Design the frame that closes the clamping force of a cable terminal, so that none of it reaches the plastic around.

- Origin: on the screw's axis, at the underside of a copper tongue. The cable enters from +y, and z points to the screw's head.
- Tongue: 9.6 mm wide and 3 mm thick. It leaves toward -y, where 12 mm wide shoulders begin at y = -7.7.
- Cable core: up to 8.5 mm. It must not be pushed in beyond the clamp.
- An M8 screw, tightened to 3 N·m, drives a pad of 10 x 10 x 2 mm, which must not turn. The pad is riveted on the screw's 4 mm pin after the screw is in place.
- Pocket: 13.8 mm wide, from y = -7.7 to 6.3.
- Indoor air; protect against rust.
- 120,000 a year.

Three newton metres on M8 give about 3/(0.2 x 0.008) = 1.9 kN, which a closed steel frame can hold in a small space. Its section is constant along the cable but for the back wall, so it can be pressed in that direction and sintered, with little waste. Then it is drilled, tapped and hardened, its pores are sealed with resin, so that they don't soak up the plating bath and rust later, and it is zinc-plated.

The inside is 10.4 mm wide, which clears the tongue and keeps the pad from turning. It is 15.1 mm high, so 10 mm is open for the cable. The sides are 1.5 mm thick and carry 1,900/(2 x 1.5 x 13.5) = 47 MPa on average, plus some bending. The top is 8.5 mm thick, for a thread about one diameter long.

The floor is 3 mm thick. A 6 mm hole in it lets the riveting punch reach the pin. The hole leaves 7.5 mm of width, and as a 10.4 mm beam, with the load spread by the tongue, it sees about 240 MPa, hence the hardening.

A back wall above the tongue stops the cable.

The part in CadQuery (millimetres):

```python
"""Tunnel. A closed frame, so that the clamping force stays in steel; its back wall stops the cable and keeps it on the tongue"""

import cadquery as cq

PLAY = 0.1
BAR_T = 3
LAND_TIP = 6
TUNNEL_W, TUNNEL_Y, TUNNEL_R, OPENING = 10.4, (-7.5, LAND_TIP), 0.5, 10  # for 35 mm2
TUNNEL_FLOOR, TUNNEL_SIDE, TUNNEL_TOP = 3, 1.5, 8.5  # for 1.9 kN at 3 Nm
STOP_Y, STOP_Z = TUNNEL_Y[0] + TUNNEL_SIDE, BAR_T + 2 * PLAY
PAD = (10, 10, 2)
THREAD = 8
PAD_SINK = 6
PAD_Z = BAR_T + OPENING
SCREW_Z = PAD_Z + PAD[2]
TUNNEL_H = SCREW_Z + PLAY  # the open pad stops in the top's corners

drilled = True

length = TUNNEL_Y[1] - TUNNEL_Y[0]
opening = (
    cq.Workplane("XY", origin=(0, TUNNEL_Y[0], 0))
    .box(TUNNEL_W, length, TUNNEL_H, centered=(True, False, False))
    .edges("|Y").fillet(TUNNEL_R)
)
stop = (
    cq.Workplane("XY", origin=(0, TUNNEL_Y[0], STOP_Z))
    .box(TUNNEL_W, STOP_Y - TUNNEL_Y[0], TUNNEL_H - STOP_Z, centered=(True, False, False))
)
tunnel = (
    cq.Workplane("XY", origin=(0, TUNNEL_Y[0], -TUNNEL_FLOOR))
    .box(TUNNEL_W + 2 * TUNNEL_SIDE, length, TUNNEL_FLOOR + TUNNEL_H + TUNNEL_TOP, centered=(True, False, False))
    .edges("|Y").fillet(TUNNEL_SIDE)
    .cut(opening)
    .union(stop)
)
if drilled:  # the riveting punch reaches the screw's pin through the floor
    for z, diameter, depth in ((TUNNEL_H, THREAD, TUNNEL_TOP), (0, PAD_SINK, -TUNNEL_FLOOR)):
        tunnel = tunnel.cut(cq.Workplane("XY", origin=(0, 0, z)).circle(diameter / 2).extrude(depth))

result = tunnel
```
